Carries rotor, brake hub and encoder of a servo motor. Positions run back from the mounting face.

- Coupling: plain 9 k6 × 20 mm end in front of the face, with an M3 centre hole.
- Lip seal for 12 mm: 0.5 to 5.5 mm.
- Bearings: 12 mm bore at 8.5 to 16.5 mm; 10 mm bore at 156 to 162 mm, locked by a 1 mm circlip.
- Rotor iron with its balance rings: 13 mm bore, 28 to 109 mm. A 1 mm shim follows.
- Brake hub: 12 mm bore, 110 to 120.65 mm.
- Fixed brake parts: 12.5 mm bore, up to the rear bearing.
- Encoder: 1:3 taper, 6.5 mm at its mouth, with an M3 screw, in the rear end at 167 mm.
- Loads: 4 Nm peak; 200 N across at the middle of the shaft end; 50 N along.
- Speed up to 8,000 rpm; rotor gap 0.35 mm.
- Oil mist and water reach the seal. 10,000 a year.

Most parts on this shaft are pressed on, so the order of diameters comes first. Behind a 15 mm collar the seats fall from 13 to 12 to 10 mm, and each part passes the later seats freely. The collar stops the front bearing on one side and the rotor on the other.

- **Material:** C45, turned, then ground on all outer seats. It must be hardened locally under the seal, to at least 55 HRC and before grinding: the lip runs at π × 0.012 × 8,000/60 = 5 m/s, and 45 HRC is enough only up to 4 m/s. Untreated C45 is softer still, and the lip would wear a groove in it.
- **Seal track:** 11.92 mm, so the 12 mm bearing slides over it without scratching it.
- **Press seats:** 0.03 mm over size for rotor and hub.
- **Through the brake:** 11.6 mm, which clears the 12.5 mm bore by 0.45 mm all round.
- **Strength:** at the 9 mm root, 200 N × 10 mm gives 28 MPa of bending, and 4 Nm gives 28 MPa of shear. Together that is about 56 MPa. At the front bearing, 200 N × 22.5 mm gives 27 MPa.

The part in FreeCAD (millimetres):

```python
"""Shaft."""

import FreeCAD as App
import Part
from FreeCAD import Vector

FRONT_BEARING_AT = 8.5
STACK_AT = 31
REAR_BEARING_AT = 156
SHAFT_END = 167
END_D, END_L = 9, 20
FRONT_BEARING, REAR_BEARING = (12, 28, 8), (10, 22, 6)  # 6001 and 6900
SEAL = (12, 22, 5)
STACK = 75
GLUE = 0.05
CORE_SEAT, HUB_SEAT, COLLAR_D, PRESS_FIT, RING_T = 13, 12, 15, 0.03, 3
SHIM_AT = STACK_AT + STACK + RING_T
SHIM_T = 1
TAPER_D, TAPER_L, CLIP_D, CLIP_T = 6.5, 6, 9.6, 1  # encoder taper 1:3; DIN 471 groove
STROKE = 0.2
ARMATURE_T = 3.5
LEAF_T = 0.45
LINING_T = 1.5
BRAKE_COIL_L = 20
POLE_FLOOR = 2.5
BRAKE_MAGNET_T = 3
POLE_FLANGE = 3.5
BRAKE_PLAY = 0.3
COIL_ROOM = LINING_T + BRAKE_COIL_L + 2 * BRAKE_PLAY
BUSH_L = POLE_FLOOR + BRAKE_MAGNET_T + 2 * GLUE
BRAKE_L = COIL_ROOM + BUSH_L + POLE_FLANGE  # length of the fixed brake parts
POLES_AT = REAR_BEARING_AT - BRAKE_L
ARMATURE_AT = POLES_AT - ARMATURE_T
LEAF_AT = ARMATURE_AT - STROKE - LEAF_T
HUB_AT = SHIM_AT + SHIM_T
CLIP_AT, TRACK_END = REAR_BEARING_AT + REAR_BEARING[2], FRONT_BEARING_AT - 1
JOURNALS = [  # ground seats: diameter, from, to; the shaft end in the middle of k6, and the seal's track low in h11, so that the bearing passes it freely
    (END_D + 0.005, -END_L, -0.6), (SEAL[0] - 0.08, 0, TRACK_END), (FRONT_BEARING[0] + 0.01, TRACK_END, FRONT_BEARING_AT + FRONT_BEARING[2]),
    (CORE_SEAT + PRESS_FIT, STACK_AT - RING_T, HUB_AT), (HUB_SEAT + PRESS_FIT, HUB_AT + 1, LEAF_AT + 1), (REAR_BEARING[0] + 0.01, REAR_BEARING_AT, SHAFT_END)]
CENTRE_HOLE = [(2.65, -END_L), (1.6, 1.8 - END_L), (1.6, 2.6 - END_L)]  # DIN 332 D M3
FRONT_THREAD, REAR_THREAD = 10, 14
TAPER = [(TAPER_D / 2, SHAFT_END), (TAPER_D / 2 - TAPER_L / 6, SHAFT_END - TAPER_L)]


def spun(outline):
    """An outline of (radius, z) turned about z."""
    points = [Vector(r, 0, z) for r, z in outline]
    face = Part.Face(Part.makePolygon(points + points[:1]))
    return face.revolve(Vector(0, 0, 0), Vector(0, 0, 1), 360)


def filled(outline):
    """The same, closed along the axis."""
    return spun([(0, outline[0][1]), *outline, (0, outline[-1][1])])


def ring(bore, d, z0, z1):
    return spun([(bore / 2, z0), (d / 2, z0), (d / 2, z1), (bore / 2, z1)])


def tapped(places, d, pitch, z, depth, point=0.3):
    """Blind threads from z, with the drilled end beyond; a negative depth goes toward -z."""
    way, core = depth / abs(depth), d - pitch
    end = z + depth + way * 1.6 * pitch
    hole = spun([(0, z), (d / 2, z), (d / 2, z + depth), (core / 2, z + depth), (core / 2, end), (0, end + way * point * core)])
    return Part.makeCompound([hole.translated(Vector(x, y, 0)) for x, y in places])


def shaft_outline(stock=0):
    """From the front tip to the rear one; stock is what the lathe leaves on the ground seats."""
    end, track, front, core, hub, rear = [d / 2 + stock for d, *_ in JOURNALS]
    collar, core_end, hub_start, free = JOURNALS[2][2], SHIM_AT + 0.3, JOURNALS[4][1], HUB_SEAT / 2 - 0.2
    return [(END_D / 2 - 1, -END_L), (end, 1 - END_L), (end, -0.6), (END_D / 2 + 0.6, 0), (SEAL[0] / 2 - 0.5, 0), (track, 1), (track, TRACK_END), (front, TRACK_END + 0.3),
            (front, collar), (COLLAR_D / 2, collar), (COLLAR_D / 2, STACK_AT - RING_T), (core, STACK_AT - RING_T), (core, core_end), (hub, hub_start),
            (hub, LEAF_AT), (free, LEAF_AT + 1), (free, REAR_BEARING_AT), (rear, REAR_BEARING_AT), (rear, SHAFT_END - 0.5), (REAR_BEARING[0] / 2 - 0.5, SHAFT_END)]


part = filled(shaft_outline())
part = part.cut(ring(CLIP_D, COLLAR_D, CLIP_AT, CLIP_AT + CLIP_T + 0.1))
part = part.cut(filled(CENTRE_HOLE)).cut(filled(TAPER))
part = part.cut(tapped([(0, 0)], 3, 0.5, -END_L, FRONT_THREAD))
part = part.cut(tapped([(0, 0)], 3, 0.5, SHAFT_END, -REAR_THREAD))

result = part
Part.show(result)
```
